A small body carries an eye probe and tilts freely on a 3 mm pin. It splits at its middle plane; you design the left half. It must come off for sensor service.

Datum: pin axis and middle plane.
- The pin ends 12 mm to the left.
- A support enters from above, up to 22 mm wide. Its sensor and magnet reach 2 mm into your half. The body tilts from 15° nose-up to 70° nose-down. A flat ceiling lies 29 mm above the axis.
- Handpiece: 8 mm in diameter, axis 15.5 mm below, shoulder 41 mm ahead, then a 4 mm neck. It goes in from below, and its lead runs out to the rear along the belly.
- A clip grips the flanks 16 mm out, over a thin drape that also lies between body and handpiece. Its barbs, 8 mm long and 0.8 deep, sit 22 ahead, 8 below.
- The right half takes 2.2 mm tapping screws 30 ahead, 2 below, and 20 ahead, 8 above.
- Brass weight, 18 × 5 mm, centred 16.5 behind; its M2.5 thread is 4 further back and 4 up.

Keep it light. Thirty a year.

So many small features in a light shell, 30 times a year, call for powder printing in PA12. The skin is 2 mm, thinning to about 1 mm along the flank's bevelled edge, then painted.

The back is an arc of 28 mm radius about the pin, so it clears the ceiling by 1 mm at every tilt. The nose ends 50 mm ahead. A wedge-shaped opening follows the support through the whole tilt and goes 3 mm into this half, past the sensor and magnet.

The probe lies in half of a groove that is open below: 8.5 mm wide across the two halves, then 4.5 mm from the shoulder at 41. That step carries the handpiece along when the body is pulled away. A groove of the handpiece's own 8 and 4 mm would leave nothing for paint and drape; this one leaves 0.25 mm a side. Its axis lies 0.25 mm below the handpiece's, so its roof stays 4 mm above the handpiece's axis, and the clip still presses the handpiece home there. The right half's designer is asked for the same groove: 8.5 and 4.5 mm wide, its axis 15.75 mm below the pin's. A boss with a 3.1 mm bore slips over the pin, so the half lifts off once its two screws are out. Their heads sit deep in the body, 3 mm from the joint.

A shallow ring locates the weight against the skin. A pocket in the flank, 8.4 mm long and 1.2 mm deep, takes the barb.

The model, in FreeCAD:

```python
"""Left pitch half."""

import math
import FreeCAD as App
import Part
from FreeCAD import Vector

X, Y = Vector(1, 0, 0), Vector(0, 1, 0)
SKIN = 2  # printed covers
CLEARANCE = {2: 2.4, 2.2: 2.6, 2.5: 2.9, 2.9: 3.4, 3: 3.4, 4: 4.5, 5: 5.5, 6: 6.6, 8: 9}
COUNTERBORE = {2: 4.5, 2.2: 5, 2.5: 5.5, 2.9: 6.5, 3: 6.5, 4: 8.5, 5: 9.5, 6: 11, 8: 14}


def both(size, middle=0):
    return middle - size, middle + size


TONGUE_X = 11
TONGUE_Y = (2, 8)
PITCH_R = 28
PITCH_HALF = 16
PITCH_NOSE = -50
PITCH_BELLY = -17
PITCH_LIMITS = (-15, 70)
WEIGHT_D = 18
WEIGHT_AT = (16.5, 0)
CLIP_AT = (-22, -8)
PROBE_D, PROBE_Z, PROBE_SHOULDER, PROBE_NECK = 8, PITCH_BELLY + 1.5, -41, 4
PROBE_ROOM = 0.5  # the groove is so much wider than the handpiece, for paint and drape
GROOVE_Z = PROBE_Z - PROBE_ROOM / 2  # so its roof stays level with the handpiece's top
CLIP_BARB_L = 8
# diameter, grip, points; the heads face -y
WEIGHT_SCREW = (2.5, SKIN, [(20.5, -PITCH_HALF, 4)])
PITCH_SCREWS = (2.2, 3, [(-30, -3, -2), (-20, -3, 8)])


def block(xs, ys, zs):
    """A box between limits."""
    low = Vector(min(xs), min(ys), min(zs))
    return Part.makeBox(max(xs) - low.x, max(ys) - low.y, max(zs) - low.z, low)


def disc(d, centre, axis, span):
    """A cylinder along an axis, about a centre (y, z) for X or (x, z) for Y."""
    u, v = centre
    low = min(span)
    base, way = {"X": (Vector(low, u, v), X), "Y": (Vector(u, low, v), Y)}[axis]
    return Part.makeCylinder(d / 2, max(span) - low, base, way)


def passes(screws, sunk=0):
    """Clearance holes for a pattern of screws, counterbored if their heads are sunk."""
    d, grip, points = screws
    holes = [disc(CLEARANCE[d], (x, z), "Y", (y, y + grip)) for x, y, z in points]
    if sunk:
        holes += [disc(COUNTERBORE[d], (x, z), "Y", (y - sunk, y)) for x, y, z in points]
    return holes


def pitch_section(inset, y):
    """The side view of the pitch body: a round back, a sloping brow and a short nose."""
    r, belly, nose = PITCH_R - inset, PITCH_BELLY + inset, PITCH_NOSE + 1.4 * inset
    start, end = math.asin(belly / r), math.radians(118)

    def on_back(angle):
        return Vector(r * math.cos(angle), y, r * math.sin(angle))

    back_start, back_end = on_back(start), on_back(end)
    brow_end = Vector(nose, y, belly + 9 - 1.6 * inset)
    chin = Vector(nose + 6, y, belly)

    # the brow leaves the back tangentially
    tangent = Vector(-math.sin(end), 0, math.cos(end))
    chord = brow_end - back_end
    along = chord / chord.Length
    brow_middle = back_end + (tangent + along) * (chord.Length / 2 / (1 + tangent.dot(along)))

    return Part.Wire([
        Part.Arc(back_start, on_back((start + end) / 2), back_end).toShape(),
        Part.Arc(back_end, brow_middle, brow_end).toShape(),
        Part.LineSegment(brow_end, chin).toShape(),
        Part.LineSegment(chin, back_start).toShape(),
    ])


sweep_ends = []
for s, limit in zip((-1, 1), PITCH_LIMITS):
    t = math.radians(-limit)
    sweep_ends.append([
        Vector(x * math.cos(t) - z * math.sin(t), -3, x * math.sin(t) + z * math.cos(t))
        for x, z in ((s * TONGUE_X, 0), (s * TONGUE_X, 45))
    ])
(a, b), (c, d) = sweep_ends

half = Part.makeLoft(
    [pitch_section(inset, -y) for y, inset in ((0, 0), (PITCH_HALF - 4, 0), (PITCH_HALF - 1.2, 1.2), (PITCH_HALF, 4))],
    True, True)
cavity = Part.Face(pitch_section(SKIN, -(PITCH_HALF - SKIN))).extrude(Y * (PITCH_HALF - SKIN))
half = half.cut(cavity)

added = []
for x in (12, 20):
    guide = block(both(2.5, x), (-12, 0), (PITCH_BELLY - 3, PITCH_BELLY + 1))  # guides for the probe's lead
    added.append(guide.makeFillet(1, [e for e in guide.Edges if e.BoundBox.YLength > 11]))
added.append(disc(PROBE_D + PROBE_ROOM + 2 * SKIN, (0, GROOVE_Z), "X", (PROBE_SHOULDER - 3, 14)))
half = half.fuse(added).removeSplitter()

half = half.cut(block(both(60), (0, 20), both(40)))
for bore, start in ((PROBE_D + PROBE_ROOM, PROBE_SHOULDER), (PROBE_NECK + PROBE_ROOM, -60)):  # the probe's handpiece and its neck lie here
    half = half.cut(disc(bore, (0, GROOVE_Z), "X", (start, 60)))
    half = half.cut(block((start, 60), both(bore / 2 - 0.01), (PITCH_BELLY - 6, GROOVE_Z)))  # the mouth, as wide as the bore
sweep = Part.Face(Part.makePolygon([a, b, Vector(30, -3, 45), d, c, a]))
half = half.cut(sweep.extrude(Y * (TONGUE_Y[1] + 0.5 + 3)))

added = [
    disc(8, (0, 0), "Y", (-(PITCH_HALF - 1), -6)),
    disc(WEIGHT_D + 2.4, WEIGHT_AT, "Y", (-(PITCH_HALF - 1.8), -10)),
]
for x, _, z in PITCH_SCREWS[2]:
    added.append(disc(7, (x, z), "Y", (-(PITCH_HALF - 1), 0)))
half = half.fuse(added).removeSplitter()

holes = [
    disc(3.1, (0, 0), "Y", (-12.5, 14.5)),
    disc(WEIGHT_D + 0.2, WEIGHT_AT, "Y", both(PITCH_HALF - SKIN)),
]
half = half.cut(holes + passes(PITCH_SCREWS, sunk=14) + passes(WEIGHT_SCREW))

x, z = CLIP_AT
half = half.fuse(block(both(CLIP_BARB_L / 2 + 2, x), (-(PITCH_HALF - 3.5), -(PITCH_HALF - 1)), (z - 2, z + 5)))
half = half.cut(block(both(CLIP_BARB_L / 2 + 0.2, x), (-(PITCH_HALF - 1.2), -PITCH_HALF), (z, z + 3.2)))

result = half.removeSplitter()
Part.show(result)
```
